Each camera of an outdoor robot sits in a cast pod that is open on one side. This part closes the pod and joins it to the tilt shaft. Origin: shaft axis; x along the line of sight.

1. Pod rim: 184 x 134 mm outside, with M4 threads at (±84, ±59).
2. A foam gasket 4.2 mm wide lies on the rim, squeezed by 0.4 mm to 0.8. It must seal against rain midway between screws too.
3. Shaft flange, on the pod side: spigot 33.8 mm in diameter, face 58 in diameter, four M4 clearance holes on a 25 mm radius at 45°. Its screws come from the pod side.
4. Camera bracket, also on the pod side: M4 screws at (5, -45) and (55, -45).
5. The fixed housing passes 2 mm from the outer face as the pod tilts.
6. Torque: up to 10 N m.

The seal sets the thickness. The long sides span 168 mm between screws. If the foam pushes back with 0.1 MPa, a 5 mm aluminium plate bows about 0.1 mm there, and the gasket keeps most of its 0.4 mm squeeze. At 3 mm the same sum gives 0.41 mm, as much as the whole squeeze.

The same 5 mm gives seven turns of M4 thread, so flange and bracket screw straight into the plate. At 10 N m each of the four flange screws takes 10/0.025/4 = 100 N across it, which the clamped joint carries by friction.

With only 2 mm to the housing, nothing may stand out on that side. The four pod screws are countersunk from there and lie flush.

A 34 mm hole centres the flange's spigot. The outline is that of the rim, with 4 mm corners. The plate is flat, so it is laser cut from 5052 sheet, then drilled and tapped in a jig and powder coated.

The part in build123d (millimetres):

```python
"""Pod plate."""

import math
from collections import namedtuple
from build123d import *

SIDES = (-1, 1)
DOWN = (Align.CENTER, Align.CENTER, Align.MAX)
PITCH = {2.5: 0.45, 3: 0.5, 4: 0.7, 5: 0.8, 6: 1, 8: 1.25, 12: 1.5, 35: 1.5}
Holes = namedtuple("Holes", "face spots d depth kind", defaults=["plain"])
RIVET_HOLE = 7  # M5 rivet nut


def level(z):
    return Plane.XY.offset(z)


def under(z):
    """A face that looks down; its y is the piece's -y."""
    return Plane((0, 0, z), x_dir=(1, 0, 0), z_dir=(0, 0, -1))


def corners(x, y, at=(0, 0)):
    return [(at[0] + i * x, at[1] + j * y) for i, j in ((-1, -1), (1, -1), (1, 1), (-1, 1))]


def polar(radius, angle):
    return (radius * math.cos(math.radians(angle)), radius * math.sin(math.radians(angle)))


def circle_of(count, radius, start=0):
    return [polar(radius, start + 360 * k / count) for k in range(count)]


def sink_d(d):
    return d + 1 if d == RIVET_HOLE else 2.24 * int(d) + 0.04


def drill(*patterns):
    """Cuts patterns of holes in the piece that is being built."""
    for face, spots, d, depth, kind in patterns:
        with Locations(*[face.location * Pos(*spot) for spot in spots]):
            Cylinder(d / 2, depth, align=DOWN, mode=Mode.SUBTRACT)
            if kind == "blind":
                Cylinder((d - PITCH[d]) / 2, depth + 2 * PITCH[d], align=DOWN, mode=Mode.SUBTRACT)
            if kind == "sunk":
                Cone(d / 2, sink_d(d) / 2, (sink_d(d) - d) / 2, align=DOWN, mode=Mode.SUBTRACT)


POD_PLATE_T = 5
POD_PILOT = 34
POD_FLANGE_SCREWS = circle_of(4, 25, 45)
POD = (184, 134)
POD_EDGE_R = 4
POD_SCREWS = corners(84, 59)
SLED_Y = -30
CAMERA_X = 30
SLED_SCREWS = [(CAMERA_X + s * 25, SLED_Y - 15) for s in SIDES]
POD_PLATE_HOLES = [Holes(under(0), POD_SCREWS, 4.5, POD_PLATE_T, "sunk"), Holes(level(POD_PLATE_T), POD_FLANGE_SCREWS + SLED_SCREWS, 4, POD_PLATE_T, "tapped")]

with BuildPart() as plate:
    with BuildSketch():
        RectangleRounded(*POD, POD_EDGE_R)
        Circle(POD_PILOT / 2, mode=Mode.SUBTRACT)
    extrude(amount=POD_PLATE_T)
    drill(*POD_PLATE_HOLES)

result = plate.part
```
